Two spur gears run side by side in a casting on a robot's tilting hand, each in a round room of 124 mm, and this cover closes both. From the first room's centre the second lies 116 mm forward. The casting's flat face round them reaches from x = -75 to 184 and to y = ±76, with rounded corners, and has six M6 threads at (171, ±45), (58, ±58) and (-57, ±43). The shafts end 3 mm below the face. Grease at low pressure inside and splashing water outside must stay apart, with sealant on the joint. Each room needs an M10 x 1 opening for a screw plug, 8 mm long. The hand hangs at the end of a 3 m arm. We build 600 robots a year.

Nothing reaches past the casting's face, so a flat plate is enough. I cut it by laser to the face's own outline and drill it on the mill; there is no pocket to machine.

The plugs decide the thickness. They are 8 mm long, and 9.53 mm aluminium plate holds their whole thread without welded bosses. It is also stiff enough to press the sealant evenly between screws up to 116 mm apart. The two screws at x = 58 sit in the waists between the round rooms, where the plate would otherwise lift.

In 6061-T6 the cover weighs about 0.9 kg. The same plate in steel would weigh 2.7, at the worst place on the arm. The threaded openings lie at (131, -26) and (-26, -26), one over each room, so grease can go in at one gear and out at the other.

The model, in FreeCAD:

```python
"""Gear cover."""

import math
import FreeCAD as App
import Part
from FreeCAD import Vector


def mirrored(half):
    """A closed outline from the half that lies above its first axis."""
    return half + [(u, -v, *rest) for u, v, *rest in reversed(half) if v]


CLEARANCE = {4: 4.5, 5: 5.5, 6: 6.6, 8: 9, 10: 11, 12: 13.5, 16: 17.5, 20: 24}
GEAR_COVER_BOLTS = mirrored([(171, 45), (58, 58), (-57, 43)])  # M6
GRIP = 9.53
YOKE_FRONT = 185
GEAR_CASE = mirrored([(YOKE_FRONT - 1, 52, 14), (146, 76, 50), (-30, 76, 50), (-73, 50, 30), (-75, 0, 0)])
COVER_PORTS = [(131, -26), (-26, -26)]  # grease ways, tapped M10 x 1 for a nipple or a plug


def rounded(points):
    """For each corner (u, v, radius): where its arc starts, its middle, and where it ends."""
    arcs = []
    for before, here, after in zip(points[-1:] + points[:-1], points, points[1:] + points[:1]):
        p, radius = Vector(here[0], here[1], 0), here[2]
        if not radius:
            arcs.append((p, None, p))
            continue
        a = (Vector(before[0], before[1], 0) - p).normalize()
        b = (Vector(after[0], after[1], 0) - p).normalize()
        half, inward = a.getAngle(b) / 2, (a + b).normalize()
        centre = p + inward * (radius / math.sin(half))
        run = radius / math.tan(half)
        arcs.append((p + a * run, centre - inward * radius, p + b * run))
    return arcs


def outline(points):
    """A face with straight sides and rounded corners."""
    arcs = rounded(points)
    edges = []
    for (start, middle, end), following in zip(arcs, arcs[1:] + arcs[:1]):
        if middle is not None:
            edges.append(Part.Arc(start, middle, end).toShape())
        edges.append(Part.LineSegment(end, following[0]).toShape())
    return Part.Face(Part.Wire(edges))


def holes(spots, d):
    """Cutters for holes right through the cover."""
    return [Part.makeCylinder(d / 2, GRIP + 2, Vector(x, y, -1)) for x, y in spots]


cover = outline(GEAR_CASE).extrude(Vector(0, 0, GRIP))
cover = cover.cut(holes(GEAR_COVER_BOLTS, CLEARANCE[6]) + holes(COVER_PORTS, 10))

result = cover
Part.show(result)
```
